The head carries a milling spindle up and down a machine's column. Origin: spindle nose; y to the rear, z up; mm.

- Spindle cartridge, from below: diameter 149.98 at z 140–200 and 380–435; flange face z 140, eight M8 on 178.
- Four guide blocks, 120 wide, on plane y 528: x ±180, z 75 and 415, M12 at 100 × 80. Ball-nut seat: x 0, z 335, M12 at 90 × 50; screw axis y 588.
- Motor plate 280 × 250 on z 545, centred at y 280, M12 at 246 × 200; 74 kg with motor and pulley.
- Belt drive between, z 433–538, up to 118 wide.
- Tool-release bridge on z 545: M12 at 200 × 110, 25 kN. Belt tensioner: M8 at x ±100, y 125.
- Right side: air port G1/8 at z 172, sensor M12 × 1 at z 518.
- Way cover: M5 at z −8, x 0 and ±190. Sheet cover: M6 below, M8 on top.
- Clamp of the cable loop: M5 in the back plate's right edge, x 245, y 511.5, z 505.
- 3 kN at the nose, any direction; 120 a year.

The cut is 588 mm in front of the feed screw. A vertical 3 kN there loads each block with 3 × 588 / 340 / 2 = 2.6 kN, so the head needs a deep, closed box more than thick metal. I cast it in grey iron with 20 mm walls, 30 mm beside the belt, and a cross rib behind the spindle.

The box is 230 mm wide. The inner block screws sit at x ±130, and this width leaves 5 mm between their counterbores and the box, so they go in from the front. The back plate is 490 mm wide and 40 mm thick at the screws.

The cartridge bore touches only at its two ends. Between them a pocket frees it, which shortens the fine boring and lets air past. Bore and block pads are finished in one set-up, since they must be parallel.

A well 170 mm wide, open at the top, takes the belt. The side windows let the cores out and take the lifting slings.

The part in CadQuery (millimetres):

```python
"""Head."""

import math
import cadquery as cq

SPINDLE_Y, NOSE_Z = 910, 1625  # the head stands at the top of its stroke
THROAT = 550  # spindle axis to the tops of the column rails
SHEET = 2
RIGHT, LEFT, FRONT, UP, DOWN = (1, 0, 0), (-1, 0, 0), (0, -1, 0), (0, 0, 1), (0, 0, -1)


def polar(radius, degrees):
    return radius * math.cos(math.radians(degrees)), radius * math.sin(math.radians(degrees))


def on_circle(diameter, count, start=0):
    return [polar(diameter / 2, start + 360 * k / count) for k in range(count)]


def row(count, pitch, middle=0):
    return [middle + (k - (count - 1) / 2) * pitch for k in range(count)]


def bays(start, end, count, rib):
    """The rooms between evenly spaced ribs."""
    pitch = (end - start + rib) / count
    return [(start + k * pitch, start + (k + 1) * pitch - rib) for k in range(count)]


def block(x, y, z):
    return cq.Workplane("XY").box(x[1] - x[0], y[1] - y[0], z[1] - z[0], centered=False).translate((x[0], y[0], z[0]))


def wide(width, middle=0):
    return middle - width / 2, middle + width / 2


CLEARANCE = {12: 13.5}  # ISO 273, medium
G_EIGHTH = 9.73
PITCH = {5: 0.8, 6: 1, 8: 1.25, 12: 1.75, G_EIGHTH: 0.907}  # ISO 261, coarse; ISO 228
SPOT_FACE = 2  # a cast face is sunk this far under a screw's head
COUNTERBORE = {12: 20}


def drilled(way, points, d, depth):
    """Holes that run down from points on a face that looks along a way."""
    down = cq.Vector(*way) * -1
    return cq.Compound.makeCompound([cq.Solid.makeCylinder(d / 2, depth, cq.Vector(*p), down) for p in points])


def tap_drill(d):
    return round(d - PITCH[d], 1)


def tap(body, way, points, d, length, grip):
    """The threads for screws. They run two pitches past the tips; the tap drill runs two pitches further."""
    depth = length - grip + 2 * PITCH[d]
    return body.cut(drilled(way, points, d, depth)).cut(drilled(way, points, tap_drill(d), depth + 2 * PITCH[d]))


SENSOR_D = 12
SENSOR_THREAD = 42
PLUG_WELL = (24, 8)  # a counterbore for the nut of its plug, where a sensor lies deep in a casting

# A profile rail with its flanged block
RAIL_HEIGHT, BLOCK_HEIGHT, BLOCK_WIDTH = 38, 60, 120
BLOCK_HOLES = (80, 100)  # along, across
BLOCK_GRIP = 40
Z_RAIL_SPAN = 360
Z_BLOCK_SPAN = 340
HEAD_BACK = THROAT + RAIL_HEIGHT - BLOCK_HEIGHT
Z_BLOCK_MIDDLE, Z_NUT = 1870, 1960
SEAT_LENGTH = 80
SEAT_WIDTH = 120

LEDGE = 16
Z_COVER_FRONT = 1418
RIB = 20
DATUM = 6  # the height of a shoulder that a master rail or its blocks lie against
CARTRIDGE_D = 150
HEAD_UNDER = 140
CARTRIDGE_TOP = 435
PULLEY_AT = 455
PULLEY_WIDTH = 60
RING_AT, RING_HEIGHT = PULLEY_AT + PULLEY_WIDTH, 6  # the orientation ring
PURGE_IN = 172
BELT_CENTRES = 280
HEAD_TOP, HEAD_HALF, HEAD_FRONT, DECK, BELT_WELL = 545, 115, -130, 20, 170
SENSOR_Z = RING_AT + RING_HEIGHT / 2
MOTOR_PLATE = (280, 250)
CARTRIDGE_LANDS = ((HEAD_UNDER, 200), (380, CARTRIDGE_TOP))
HOOD_BACK_Y = 400
HOOD_BRACKET, HOOD_FOOT = 3, HOOD_BACK_Y + 24
LOOP_OUTSIDE = 53
CLAMP_WALL = 4

wall, well, datum = 20, CARTRIDGE_TOP - 5, (BLOCK_WIDTH - Z_RAIL_SPAN) / 2
plate, back = HEAD_BACK - BLOCK_GRIP, HEAD_BACK - 6
block_z = wide(Z_BLOCK_SPAN, Z_BLOCK_MIDDLE - NOSE_Z)
nut_z = Z_NUT - NOSE_Z

head = block(wide(2 * HEAD_HALF), (HEAD_FRONT, plate), (HEAD_UNDER, HEAD_TOP)).edges("|Z and <Y").fillet(40)
head = head.union(block(wide(Z_RAIL_SPAN + 130), (plate - SPOT_FACE, back), (0, HEAD_TOP)).edges("|Y").fillet(10))
for z in block_z:  # pads for the blocks and the nut seat
    for x in wide(Z_RAIL_SPAN):
        head = head.union(block(wide(BLOCK_WIDTH, x), (back, HEAD_BACK), wide(120, z)))
    head = head.union(block((datum, datum + 14), (back, HEAD_BACK + DATUM), wide(120, z)))
head = head.union(block(wide(SEAT_WIDTH), (back, HEAD_BACK), wide(SEAT_LENGTH, nut_z)))
head = head.union(
    block(wide(MOTOR_PLATE[0]), wide(MOTOR_PLATE[1], BELT_CENTRES), (HEAD_TOP - 32, HEAD_TOP)).edges("|Z").fillet(10)
)  # the motor's deck
head = head.union(block(wide(420), (Z_COVER_FRONT + SHEET - SPINDLE_Y, HEAD_BACK - 2), (-LEDGE, 0)))  # the way cover's ledge
for x in wide(2 * HEAD_HALF - wall):
    head = head.union(
        cq.Workplane("YZ", origin=(x - wall / 2, 0, 0))
        .polyline([(plate, 20), (plate, HEAD_UNDER), (HOOD_BACK_Y + 5, HEAD_UNDER)])
        .close()
        .extrude(wall)
    )

head = head.cut(block(wide(BELT_WELL), (HEAD_FRONT + wall, plate), (well, HEAD_TOP)).edges("|Z").fillet(30))
for y in bays(110, plate, 2, RIB):
    head = head.cut(block(wide(2 * (HEAD_HALF - wall)), y, (HEAD_UNDER + wall, well - wall)).edges("|Y").fillet(12))
    # core holes, which take the slings
    head = head.cut(block(wide(2 * HEAD_HALF), wide(110, sum(y) / 2), (210, 370)).edges("|X").fillet(50))
# air passes round the cartridge
head = head.cut(
    block(wide(2 * (HEAD_HALF - wall)), (HEAD_FRONT + wall, 90), (CARTRIDGE_LANDS[0][1], CARTRIDGE_LANDS[1][0]))
    .edges("|Z")
    .fillet(20)
)
head = head.cut(block(wide(2 * HEAD_HALF), wide(80, -10), (225, 355)).edges("|X").fillet(35))
head = head.cut(cq.Workplane("XY", origin=(0, 0, HEAD_UNDER)).circle(CARTRIDGE_D / 2).extrude(well - HEAD_UNDER))
head = (
    head.edges("%CIRCLE")
    .filter(lambda e: abs(e.radius() - CARTRIDGE_D / 2) < 1e-3 and abs(e.Center().z - HEAD_UNDER) < 1e-3)
    .chamfer(2)
)

# Clearance holes, counterbored where the heads are sunk
block_spots = [
    (x, z)
    for rail in wide(Z_RAIL_SPAN)
    for middle in block_z
    for x in wide(BLOCK_HOLES[1], rail)
    for z in wide(BLOCK_HOLES[0], middle)
]
seat_spots = [(x, z) for x in wide(90) for z in wide(50, nut_z)]
head = head.cut(drilled(FRONT, [(x, plate, z) for x, z in block_spots + seat_spots], CLEARANCE[12], BLOCK_GRIP))
head = head.cut(drilled(FRONT, [(x, plate - SPOT_FACE, z) for x, z in block_spots], COUNTERBORE[12], SPOT_FACE))

# Cartridge, motor plate, bridge and tension bar
head = tap(head, DOWN, [(*p, HEAD_UNDER) for p in on_circle(178, 8, 22.5)], 8, 35, 18)
head = tap(head, UP, [(x, y, HEAD_TOP) for x in wide(246) for y in wide(200, BELT_CENTRES)], 12, 40, DECK)
head = tap(head, UP, [(x, y, HEAD_TOP) for x in wide(200) for y in wide(110)], 12, 40, DECK)
head = tap(head, UP, [(x, 125, HEAD_TOP) for x in wide(200)], 8, 35, DECK)

# Way cover and the clamp of the cable loop
head = tap(head, FRONT, [(x, Z_COVER_FRONT + SHEET - SPINDLE_Y, -LEDGE / 2) for x in row(3, 190)], 5, 10, SHEET)
clamp_spot = (Z_RAIL_SPAN / 2 + 65, 1384 - SPINDLE_Y + LOOP_OUTSIDE / 2 + 11, 2130 - NOSE_Z)
head = tap(head, RIGHT, [clamp_spot], 5, 10, CLAMP_WALL)

# Hood
head = tap(head, DOWN, [(x, y, HEAD_UNDER) for x in wide(206) for y in (-85, 150, 370)], 6, 12, SHEET)
head = tap(head, UP, [(x, HEAD_FRONT + 10, HEAD_TOP) for x in wide(130)], 8, 16, HOOD_BRACKET)
head = tap(head, UP, [(x, HOOD_FOOT + 16, HEAD_TOP) for x in wide(200)], 8, 16, SHEET)

# G1/8 port
purge_port = [(HEAD_HALF, 0, PURGE_IN)]
head = head.cut(drilled(RIGHT, purge_port, G_EIGHTH, 10))
head = head.cut(drilled(RIGHT, purge_port, tap_drill(G_EIGHTH), HEAD_HALF / 2))

# Spindle sensor
head = head.cut(drilled(LEFT, [(BELT_WELL / 2, 0, SENSOR_Z)], SENSOR_D, SENSOR_THREAD))
head = head.cut(drilled(RIGHT, [(HEAD_HALF, 0, SENSOR_Z)], *PLUG_WELL))

result = head
```
